Room is what matters here. A robot's wrist drive lies under a thin side cover, and its reducer shows only 7.8 mm of a 6 mm shaft. The cover's inner face is 1.2 mm beyond the shaft's end. We need the toothed pulley for that shaft.

- It is driven at 1.3 to 1 by a 20-tooth pulley, through a 3M belt 6 mm wide.
- The belt's middle runs 4.05 mm from the shaft's end.
- A key 2 mm wide and 0.8 mm proud lies from 1 to 7 mm from the end. Opposite it is a flat 0.5 mm deep, from 2.3 to 5.8 mm, between shoulders.
- The motor's pulley guards the belt on the reducer's side. The cover's side is open.
- The pulley is fixed on its shaft before the belt goes on.

Torque peaks at 0.2 N m before losses, and speed at 4,400 rpm. The pulley may not creep along the shaft. Yearly quantity 1,500.

With 7.8 mm of shaft and a cover just beyond it, there is no place for a hub. The whole pulley has to fit in little more than the belt's own width.

It has 26 teeth, 1.3 times the motor's 20. The teeth are 6.5 mm wide, and a 0.8 mm rim, 27.1 mm across, guards the cover's side. That makes 7.3 mm: the pulley ends level with the shaft and stays 0.5 mm off the reducer.

The M3 set screw goes in through a tooth gap, at the middle of the belt's track. This works because the bore is small. The screw is 4 mm long and, seated on the flat, ends 6.5 mm from the axis, 4.3 mm below the gap's floor. The belt passes over it freely. The flat's shoulders stop it from creeping.

A 2 mm keyway takes the torque. I turn the blank from 6061-T6 and cut the teeth on the mill.

The part in FreeCAD (millimetres):

```python
"""J5 pulley. z = 0 is its face on the reducer's side; the shaft's end is level with the rim's face, at z = 7.3."""

import math
import FreeCAD as App
import Part
from FreeCAD import Vector

X = Vector(1, 0, 0)
Z = Vector(0, 0, 1)

# HTD pulley: teeth from z = 0, then one rim
teeth = 26
pitch = 3
bore = 6
set_screw_d = 3
set_screw_pitch = 0.5

cord = 0.38  # from the tips to the pitch line
groove_d = 1.9
depth = 1.2
width = 6.5
rim_t = 0.8
rim_h = 1.5
flare = (3, 1)  # of a groove's mouth: diameter, centre above the tips

key_width, key_depth = 2, 1  # DIN 6885 A: width, depth in hub

pitch_radius = teeth * pitch / math.tau
tip_radius = pitch_radius - cord
set_screw_height = width / 2


def turned(profile):
    """A body of revolution about Z through (diameter, z) corners."""
    points = [Vector(d / 2, 0, z) for d, z in profile]
    face = Part.Face(Part.makePolygon(points + points[:1]))
    return face.revolve(Vector(0, 0, 0), Z, 360)


def ring(cutter):
    """The cutter at every tooth gap."""
    return [cutter.rotated(Vector(0, 0, 0), Z, 360 * k / teeth) for k in range(teeth)]


c = 0.3
tip_d, rim_d, top = 2 * tip_radius, 2 * (tip_radius + rim_h), width + rim_t
piece = turned([
    (bore, c), (bore + 2 * c, 0), (tip_d, 0), (tip_d, width),
    (rim_d, width), (rim_d, top), (bore + 2 * c, top), (bore, top - c),
])

# tooth gaps
groove = Part.makeCylinder(groove_d / 2, width, Vector(tip_radius - depth + groove_d / 2, 0, 0))
piece = piece.cut(ring(groove))

# flare the gaps
mouth = Part.makeCylinder(flare[0] / 2, width, Vector(tip_radius + flare[1], 0, 0))
piece = piece.cut(ring(mouth)).removeSplitter()

# set screw, its thread run out into the bore
screw_depth = tip_radius - bore / 2 + 2 * set_screw_pitch
piece = piece.cut(Part.makeCylinder(set_screw_d / 2, screw_depth, Vector(-tip_radius, 0, set_screw_height), X))

# keyway
reach = bore / 2 + key_depth
piece = piece.cut(Part.makeBox(reach, key_width, top + 2, Vector(0, -key_width / 2, -1)))

result = piece.removeSplitter()
Part.show(result)
```
